If the control fails, a stop on the elbow housing must end the elbow's travel. Please design it; 400 a year.

Datum: elbow axis, on the housing's flat bed. At zero, two polyurethane blocks on the neighbouring link show their faces at 210° and −58°. They are 30 wide, centred on radius 159, and 4 to 44 mm above the bed. The housing turns 145° toward the first and 65° toward the second, and must be stopped 3° later.

The elbow drive pushes with up to 3900 N m. Inside lies a reducer flange of radius 140; the bed ends at radius 172. The link sweeps past 47 mm above the bed.

The stop also carries a zero pointer, 2 mm thick, on two M4 screws 10 mm apart with heads 2.2 high, at 36° on radius 159 and pointing at the axis. Expect coolant.

The travel fixes the stop's ends: 210 − 148 = 62° and −58 + 68 = 10°. One curved block between them serves both directions. It runs from radius 146, clear of the reducer flange by 6 mm, to 172.

The push is 3900 / 0.159 = 24.5 kN. Two 10 mm dowels take it in shear, so the screws need not. Its line passes 17.5 mm from their middle, so the dowel nearer the struck end gets 18.7 kN, or 18,700 / 78.5 = 238 MPa, which a hardened dowel holds. The push acts about 22 mm above the bed and tips the block with 540 N m, or some 4.7 kN on the far one of two M8 screws.

The block is 40 mm high, so it covers 36 of the buffers' 40 mm, the top 3 of them with its rounded edge. With pointer and screw heads it comes to 44.2, under the link's 47. The M8 heads are sunk 8 mm.

It is plasma cut from C45 plate, which gives the curve without milling, then ground round along its top edge, drilled, reamed and tapped, and blackened. Upright corners of 4 mm radius spare the polyurethane. A sharp top edge would cut into the blocks, which stand 4 mm higher, so it is rounded to 3 mm, all the way round the stop.

CAD program (build123d, mm):

```python
"""Elbow stop."""

import math
from collections import namedtuple
from functools import cache
from build123d import *

STOCK = 3  # on cast faces that are machined
LEAD_IN = 0.8
DOWELS = {6: 16, 10: 24}  # ISO 8734: diameter, length; half of it stands in each piece
PITCH = {3: 0.5, 4: 0.7, 5: 0.8, 6: 1, 8: 1.25, 10: 1.5, 12: 1.75, 16: 2}
CLEAR = {3: 3.4, 4: 4.5, 5: 5.5, 6: 6.6, 8: 9, 10: 11, 12: 13.5, 16: 17.5, 20: 22}
SPOT = {4: 9, 5: 10, 6: 11, 8: 15, 10: 18, 12: 20, 16: 28, 20: 42}
STOP_R0, STOP_R1, STOP_ANGLES, STOP_SCREWS, STOP_H = 146, 172, (10, 62), (20, 52), 40
STOP_DOWEL, STOP_DOWEL_ANGLES = 10, (28, 44)
POINTER_PITCH = 10
UP = (0, 0, 1)
DOWN = (0, 0, -1)


def polar(r, angle, x=0, y=0):
    return x + r * math.cos(math.radians(angle)), y + r * math.sin(math.radians(angle))


def ring(pcd, count, phase=0, x=0, y=0):
    return [polar(pcd / 2, phase + 360 * k / count, x, y) for k in range(count)]


POINTER_HOLES = ring(POINTER_PITCH, 2, 90)


def on_z(z, points):
    return [(x, y, z) for x, y in points]


def frame(at, out):
    """The plane through a point that faces out; its x runs along X, or along Y on a face that looks along X."""
    out = Vector(out).normalized()
    along = Vector(0, 1, 0) if abs(out.X) > 0.9 else Vector(1, 0, 0)
    return Plane(origin=at, x_dir=along - out * along.dot(out), z_dir=out)


def turned(profile):
    """A solid about Z from corners (r, z) or (r, z, chamfer)."""
    with BuildPart() as piece:
        with BuildSketch(Plane.XZ):
            with BuildLine():
                Polyline(*chamfered(profile), close=True)
            make_face()
        revolve(axis=Axis.Z)
    return piece.part


def chamfered(profile):
    points = []
    for k, (r, z, *size) in enumerate(profile):
        for other in (profile[k - 1], profile[(k + 1) % len(profile)]) if size else ():
            share = size[0] / math.hypot(other[0] - r, other[1] - z)
            points.append((r + (other[0] - r) * share, z + (other[1] - z) * share))
        if not size:
            points.append((r, z))
    return points


def tube(od, bore, z0, z1):
    return turned([(bore / 2, z0), (od / 2, z0), (od / 2, z1), (bore / 2, z1)])


def oblong(w, h, corner, x=0, y=0, angle=0):
    """Gives a function that draws a rounded rectangle, smaller by inset on each side; a corner of half the height makes it a slot or a disc."""
    def outline(inset=0):
        with BuildSketch() as shape:
            with Locations(Location((x, y), angle)):
                if w == h == 2 * corner:
                    Circle(corner - inset)
                elif h == 2 * corner:
                    SlotOverall(w - 2 * inset, h - 2 * inset)
                else:
                    RectangleRounded(w - 2 * inset, h - 2 * inset, max(corner - inset, 1))
        return shape.sketch
    return outline


Cut = namedtuple("Cut", "kind out at size depth inner")


def spot(out, at, d, high=STOCK + 1):
    return Cut("spot", out, at, d, high, 0)


def drill(out, at, d, depth):
    return Cut("drill", out, at, d, depth, 0)


def ream(out, at, d, depth):
    return Cut("ream", out, at, d, depth, 0)


def tap(out, at, d, depth, pitch=None):
    return Cut("tap", out, at, d, depth, pitch or PITCH[d])


def drill_depth(cut):
    """How deep the drill's full diameter goes."""
    return cut.depth + {"tap": 2 * cut.inner, "ream": 1}.get(cut.kind, 0)


@cache
def cutter(kind, size, depth, inner):
    """The metal that one machined feature takes away, standing on its face."""
    cut = Cut(kind, UP, [], size, depth, inner)
    if cut.kind == "flat":
        with BuildPart() as slab:
            extrude(oblong(*cut.size, 10)(), amount=cut.depth)
        return slab.part
    r, deep = cut.size / 2, cut.depth
    if cut.kind == "tick":
        with BuildPart() as vee:
            with BuildSketch(Plane.XZ):
                Polygon((0, -deep), (2 * deep, deep), (-2 * deep, deep), align=None)
            extrude(amount=r, both=True)
        return vee.part
    if cut.kind in ("face", "spot", "back"):
        return tube(cut.size, cut.inner, 0, deep)
    if cut.kind == "bore":
        return turned([(0, 1), (r + LEAD_IN + 1, 1), (r, -LEAD_IN), (r, -deep), (0, -deep)])
    core = r - {"tap": cut.inner / 2, "ream": 0.1}.get(cut.kind, 0)
    step = [(r, -deep), (core, -deep)] if core < r else []
    return turned([(0, 1), (r, 1), *step, (core, -drill_depth(cut)), (0, -drill_depth(cut) - 0.6 * core)])


def machine(cuts):
    """Takes the machined features out of the part that is being built."""
    for kinds in (("face", "flat", "back"), ("bore", "spot"), ("drill", "tick"), ("tap", "ream")):
        if tools := [frame(at, cut.out) * cutter(*cut[:1], *cut[3:]) for cut in cuts.values() if cut.kind in kinds for at in cut.at]:
            add(tools, mode=Mode.SUBTRACT, clean=False)


def placed(plane, points):
    return [tuple(plane.from_local_coords(p)) for p in points]


STOP_HOLES, STOP_DOWELS = [[polar((STOP_R0 + STOP_R1) / 2, a) for a in angles] for angles in (STOP_SCREWS, STOP_DOWEL_ANGLES)]
Plate = namedtuple("Plate", "outline thickness cuts")
STOP_MARK = Location(polar((STOP_R0 + STOP_R1) / 2, sum(STOP_ANGLES) / 2), 180 + sum(STOP_ANGLES) / 2) * Pos(0, 0, STOP_H)


def elbow_stop():
    with BuildSketch() as outline:
        with BuildLine():
            inner, outer = [CenterArc((0, 0), r, STOP_ANGLES[0], STOP_ANGLES[1] - STOP_ANGLES[0]) for r in (STOP_R0, STOP_R1)]
            Line(inner @ 0, outer @ 0)
            Line(inner @ 1, outer @ 1)
        make_face()
        fillet(outline.vertices(), 4)
    return Plate(outline.sketch, STOP_H, {
        "screw seats": spot(UP, on_z(STOP_H - 8, STOP_HOLES), SPOT[8], 9), "screw holes": drill(UP, on_z(STOP_H - 8, STOP_HOLES), CLEAR[8], STOP_H - 7.5),
        "pointer screws": tap(UP, placed(Plane(STOP_MARK), POINTER_HOLES), 4, 8),
        "dowel holes": ream(DOWN, on_z(0, STOP_DOWELS), STOP_DOWEL, DOWELS[STOP_DOWEL] / 2 + 1)})


piece = elbow_stop()

with BuildPart() as part:
    extrude(piece.outline, amount=piece.thickness, dir=UP)
    fillet(part.edges().group_by(Axis.Z)[-1], 3)  # the polyurethane blocks stand higher, and a sharp edge would cut them
    machine(piece.cuts)

result = part.part
```
